- Socket for a high-voltage cable plug, and also part of a vacuum wall.
- Datum: the end face of a stainless shell, 17 mm outside, whose mouth is bored 15.2 mm for 6 mm. Dimensions "out" run away from the pump.
- A thin metal cup, 10 mm outside, carries the ceramic insulator. It comes up the middle of the shell and ends 2.5 mm out.
- The push-pull plug needs a barrel 8.4 mm outside and 6.6 mm inside, with a groove 7.2 mm across and 1.5 mm wide, 3 mm from the mouth. Its nose is 60 mm long and must not touch a floor 34.5 mm inside the datum.
- A plate with a 17.9 mm hole is later slid over the part.
- 150 N sideways at the mouth; 1 bar; 300 °C bakes; helium tight.
- 1,000 a year.

The plug's nose fixes the length. With the mouth 26.5 mm out, the nose stops 1 mm short of the floor.

The sleeve is turned from one bar of 316L, so no seam crosses the vacuum wall and all diameters share an axis. Each joint gets a shoulder and about 0.05 mm a side for braze:

- a 15.1 mm spigot, 5 mm long, enters the shell, and a 17.6 mm rim stops on its end;
- a 10.1 mm socket, 2.5 mm deep, seats the cup.

The spigot is relieved to 12 mm inside, which leaves the thin cup 1 mm free all round, so that it can flex as the parts heat. The rim still passes the 17.9 mm plate.

A knock is worst where the barrel meets its 13 mm step, 22 mm from the mouth: 150 x 22 / 36 = 92 MPa, against 170 MPa yield for annealed 316L. The latch groove leaves a 0.6 mm wall, but so near the mouth it sees only 25 MPa.

The part in build123d (millimetres):

```python
"""Connector sleeve."""

from build123d import *

BRAZE_PLAY = 0.1
RIM_D, RIM_L, STEP_D, STEP_L, SLEEVE_D, SLEEVE_L = 17.6, 2.5, 13, 4.5, 8.4, 26.5
RIM_CHAMFER, TIP_CHAMFER = 0.8, 0.3
SLEEVE_BORE = 6.6
LATCH_D = 7.2
LATCH_W = 1.5
LATCH_AT = 3
SHELL_SEAT = 15.2
SLEEVE_SPIGOT, SLEEVE_RELIEF, CUP_SOCKET = 5, 12, 2.5
CUP_D = 10
UP = (Align.CENTER, Align.CENTER, Align.MIN)


def barrel(d, z0, z1, mode=Mode.ADD):
    """One diameter of a round piece."""
    with Locations((0, 0, z0)):
        Cylinder(d / 2, z1 - z0, align=UP, mode=mode)


with BuildPart() as p:
    barrel(RIM_D, 0, RIM_L)
    chamfer(p.edges().sort_by(Axis.Z)[-1], RIM_CHAMFER)
    barrel(STEP_D, 0, STEP_L)
    chamfer(p.edges().sort_by(Axis.Z)[-1], RIM_CHAMFER)
    barrel(SLEEVE_D, 0, SLEEVE_L)
    chamfer(p.edges().sort_by(Axis.Z)[-1], TIP_CHAMFER)
    barrel(SHELL_SEAT - BRAZE_PLAY, -SLEEVE_SPIGOT, 0)
    Hole(SLEEVE_BORE / 2)
    barrel(SLEEVE_RELIEF, -SLEEVE_SPIGOT, 0, Mode.SUBTRACT)
    barrel(CUP_D + BRAZE_PLAY, 0, CUP_SOCKET, Mode.SUBTRACT)
    barrel(LATCH_D, SLEEVE_L - LATCH_AT - LATCH_W, SLEEVE_L - LATCH_AT, Mode.SUBTRACT)

result = p.part
```
